A rocking axle on an indoor robot swings 3 degrees each way on one lengthwise pin, and we need that pin, 200 a year.

Distances are from the pin's middle. The axle's two bronze bushes, 8 mm bore, lie from 11 to 19 mm on each side. The fixed blocks that hold the pin have 8 mm bores from 19.1 to 31.1 mm, and in each an M4 set screw comes down on the pin at 25.1 mm. The pin must not turn or creep in the blocks, nor stand out of them, and a dealer has to be able to draw it out again years later. The load is 433 N across it from bumps, and up to 1.3 kN if a wheel hits a door frame.

The bores fix the diameter near 8 mm, so strength is a check and not a choice. If a whole knock came across the pin, each bush would pass on 650 N, 10.1 mm from the middle of its block. That is 6.6 N m, or 132 MPa, which 303 stainless stands; bumps alone give 44 MPa. The steel also won't rust into the blocks.

I turn the ends and grind the pin to 7.97 mm, for 0.03 mm of play in the bushes. It is 62 mm long, just inside the blocks' outer faces, with 0.5 mm chamfers to lead it through.

The detail that matters is the two necks, 7 mm across and 5 wide, under the set screws. A screw tip raises a burr, and on a plain pin that burr would jam in the bore. In the neck it stays below the ground surface. It is the screws' grip that stops the pin creeping lengthwise, so they go in with medium thread locker. The necks' sides are only a catch: they leave a 4 mm screw at least 0.5 mm each way, and the pin's ends lie just 0.1 mm inside the blocks, so with both screws slack an end could stand out 0.4 mm or more before a neck caught.

CAD program (CadQuery, mm):

```python
"""Pivot pin. The set screws bear in its two necks."""

import cadquery as cq

BEAM_W = 34
BUSH = (8, 12, 8, 16, 2)  # bore, outside, length, flange, flange thickness
BLOCK_T = 12
BLOCK_Y = BEAM_W / 2 + BUSH[4] + 0.1 + BLOCK_T / 2
PIN_D, PIN_NECK_D, PIN_NECK_L, PIN_L = 7.97, 7, 5, 62

necks = (
    cq.Workplane("XZ")
    .pushPoints([(PIN_NECK_D / 2, BLOCK_Y), (PIN_NECK_D / 2, -BLOCK_Y)])
    .rect(1, PIN_NECK_L, centered=(False, True))
    .revolve(360, (0, 0, 0), (0, 1, 0))
)

pin = (
    cq.Workplane("XY")
    .cylinder(PIN_L, PIN_D / 2)
    .edges("%CIRCLE")
    .chamfer(0.5)
    .cut(necks)
)

result = pin
```
